After sealing, a knurled wheel presses a pattern into the seam. This arm holds that wheel and lets a spring push it down. Positions are from the pivot's axis; depths are forward from the mounting plate.

The pivot is a fixed 7.95 mm pin, with a collar ending at 9.9 mm depth and a clip at 22.4 mm. The wheel's axle has a 10.04 mm spigot, 8 mm long; it sits 29 mm left of the pivot, level with it, and its collar seats at 22 mm depth. The wheel's middle is at 46 mm. A coil spring, 12 mm outside and 9.2 mm inside, pushes down 47 mm left of the pivot at 16 mm depth, with its foot 8 mm above the pivot's level. It gives up to 85 N. A bearing boss begins 13 mm to the right of the pivot.

The arm swings up 12 degrees. Build quantity is 3,000 a year.

The spring stands further out than the wheel, so 85 N becomes 85 x 47 / 29 = 138 N on the seam. The arm itself is lightly bent: 85 N over the 18 mm between spring and wheel. The harder duty is twist, because the wheel runs 30 mm ahead of the arm's middle. I therefore make the arm the full 12 mm thick that collar and clip allow, and use all of it as pivot bearing.

Die-cast A380 suits the shape. The outline is 16 mm high and rounded at the pivot, where it reaches 8 mm to the right, which leaves 5 mm to the bearing boss. Pockets from both faces leave a 3 mm web and a rim, with draft for the die.

Only the two holes need machining: 8 mm for the pivot and 10 mm for the pressed-in axle. A cast peg, 2 mm high and 8.2 mm at its foot, centres the spring.

The model, in FreeCAD:

```python
"""Embossing arm."""

import math
import FreeCAD as App
import Part
from FreeCAD import Vector

LEAD_IN = 0.5
AXLE_AHEAD = 22
AXLE_HOLE = 10
EMBOSSER_X = -146
ARM_L = 29
ARM_BACK = 10
ARM_R = 8
ARM_PEG = 2
PIVOT_BORE = 8
PIVOT_X = EMBOSSER_X + ARM_L
PRESS_X = -164
PRESS_AHEAD = 16
ARM_PEG_D = 8.6


def outline(points, z, inset=0):
    """A closed wire at z through corners (x, y, radius), moved inward by inset."""
    corners = []
    for before, here, after in zip(points[-1:] + points[:-1], points, points[1:] + points[:1]):
        p, r = Vector(here[0], here[1], z), here[2]
        u = (Vector(before[0], before[1], z) - p).normalize()
        v = (Vector(after[0], after[1], z) - p).normalize()
        half = u.getAngle(v) / 2
        inward = (u + v).normalize()
        centre = p + inward * (r / math.sin(half))
        scale = (r - inset) / r
        corners.append([
            centre + (p + u * (r / math.tan(half)) - centre) * scale,
            centre - inward * (r - inset),
            centre + (p + v * (r / math.tan(half)) - centre) * scale,
        ])
    edges = []
    for corner, following in zip(corners, corners[1:] + corners[:1]):
        edges.append(Part.Arc(*corner).toShape())
        edges.append(Part.LineSegment(corner[2], following[0]).toShape())
    return Part.Wire(edges)


def oblong(length, width, r, at=(0, 0)):
    return [(at[0] + a * length / 2, at[1] + b * width / 2, r) for a, b in ((-1, -1), (1, -1), (1, 1), (-1, 1))]


def tapered(points, start, end, angle):
    """A prism with draft: it narrows from start to end."""
    inset = abs(end - start) * math.tan(math.radians(angle))
    return Part.makeLoft([outline(points, start), outline(points, end, inset)], True, True)


def pocket(points, face, floor):
    """The space of a pocket with draft and a rounded floor edge."""
    space = tapered(points, face, floor, 5)
    rim = [e for e in space.Edges if all(abs(v.Z - floor) < 1e-4 for v in e.Vertexes)]
    return space.makeFillet(0.8, rim)


def lead_in(x, d, mouth, way):
    """Chamfers the mouth of a hole that runs on toward way."""
    return Part.makeCone(d / 2 + LEAD_IN, d / 2 - LEAD_IN, 2 * LEAD_IN, Vector(x, 0, mouth), Vector(0, 0, way))


reach, r = PIVOT_X - PRESS_X, ARM_R
halves, spaces = [], []
for face, floor in ((ARM_BACK, PRESS_AHEAD - 1.5), (AXLE_AHEAD, PRESS_AHEAD + 1.5)):
    halves.append(tapered([(r, -r, r - 0.5), (r, r, r - 0.5), (-reach - r, r, 1.5), (-reach - r, 2, 2), (-ARM_L - r, -r, r)], PRESS_AHEAD, face, 2))
    spaces.append(pocket(oblong(ARM_L - 15, 2 * r - 6, 2, (0.5 - ARM_L / 2, 0)), face, floor))
    spaces.append(pocket([(-ARM_L - r, -5, 1.5), (-ARM_L - r, r - 3, 1.5), (-reach - r, r - 3, 1.5)], face, floor))

# centres the spring
peg_length = ARM_PEG + 1
peg = Part.makeCone(
    ARM_PEG_D / 2,
    ARM_PEG_D / 2 - peg_length * math.tan(math.radians(10)),
    peg_length,
    Vector(-reach, r - 1, PRESS_AHEAD),
    Vector(0, 1, 0),
)

arm = halves[0].fuse(halves[1]).removeSplitter()
arm = arm.fuse(peg).removeSplitter()
for space in spaces:
    arm = arm.cut(space)

for x, d in ((0, PIVOT_BORE), (-ARM_L, AXLE_HOLE)):
    arm = arm.cut(Part.makeCylinder(d / 2, AXLE_AHEAD - ARM_BACK, Vector(x, 0, ARM_BACK)))
arm = arm.cut(lead_in(0, PIVOT_BORE, ARM_BACK, 1))
arm = arm.cut(lead_in(-ARM_L, AXLE_HOLE, AXLE_AHEAD, -1))

result = arm
Part.show(result)
```
